Design the moving part of a pump's relief valve, 600 a year. The datum is the edge of the seat; "behind" is the spring side.

The seat is the end of a straight 16 mm bore, its edge broken to 16.6 mm at 45°. Liquid arrives along that bore from a cross passage whose near edge is 19.5 mm in front of the seat. Behind it the chamber is 25.5 mm across.

A spring, 18 mm outside and 12.4 mm inside, has its far end 46 mm behind the seat. It should be 40 mm long when the valve is shut, and then pushes with 230 N. Within the spring, a fixed stem ends 38 mm behind the seat; the part must meet it after 7 mm of lift.

It has to open at about 11 bar, pass 39 L/min, and slide without tilting. The liquid may be corrosive or sticky.

The spring's far end and length fix the back of the head at 6 mm behind the seat. I turn the part from 316 bar, with a 20 mm head and a 45° cone that closes on the seat's edge. On a mean diameter of 16.3 mm, 230 N balances 11 bar.

In front, a 15.8 mm skirt, 16 mm long, slides in the bore. It is bored to 11 mm and cross-slotted 6 mm wide, which leaves four legs. Liquid flows up the middle and out through the slots. That path is about 150 mm², so 39 L/min moves at some 4 m/s. The legs stop short of the cross passage, and at full lift 9 mm of them is still guided.

Behind the head, an 11.8 mm stem centres the spring. It is 25 mm long and ends 31 mm behind the seat, which gives the 7 mm of lift.

The model, in CadQuery:

```python
"""Poppet."""

import cadquery as cq

EDGE = 0.5
WAY_D = 16
POPPET_D = 20
POPPET_T = 4
LEGS_L = 16
LEGS_BORE = 11
LEGS_SLOT = 6
STEM_D = 11.8
STEM_L = 25


def turned(outside):
    """A turned body inside an outline of (diameter, z) points that runs up z."""
    points = [(d / 2, z) for d, z in outside]
    return (
        cq.Workplane("XZ")
        .polyline([(0, points[0][1])] + points + [(0, points[-1][1])])
        .close()
        .revolve(360, (0, 0), (0, 1))
    )


SEAT_TOP = (POPPET_D - WAY_D) / 2
POPPET_BACK = SEAT_TOP + POPPET_T
POPPET = [(WAY_D - 1.2, -LEGS_L), (WAY_D - 0.2, EDGE - LEGS_L), (WAY_D - 0.2, -0.1), (POPPET_D, SEAT_TOP), (POPPET_D, POPPET_BACK), (STEM_D, POPPET_BACK),
          (STEM_D, POPPET_BACK + STEM_L - 1), (STEM_D - 2, POPPET_BACK + STEM_L)]
LEGS_DEEP = LEGS_L - EDGE

# four legs guide it in the throat
legs_plane = cq.Workplane("XY", origin=(0, 0, -LEGS_L))
bore = legs_plane.circle(LEGS_BORE / 2).extrude(LEGS_DEEP)
slot = legs_plane.box(POPPET_D, LEGS_SLOT, LEGS_DEEP, centered=(True, True, False))
cross_slot = legs_plane.box(LEGS_SLOT, POPPET_D, LEGS_DEEP, centered=(True, True, False))

result = turned(POPPET).cut(bore).cut(slot).cut(cross_slot)
```
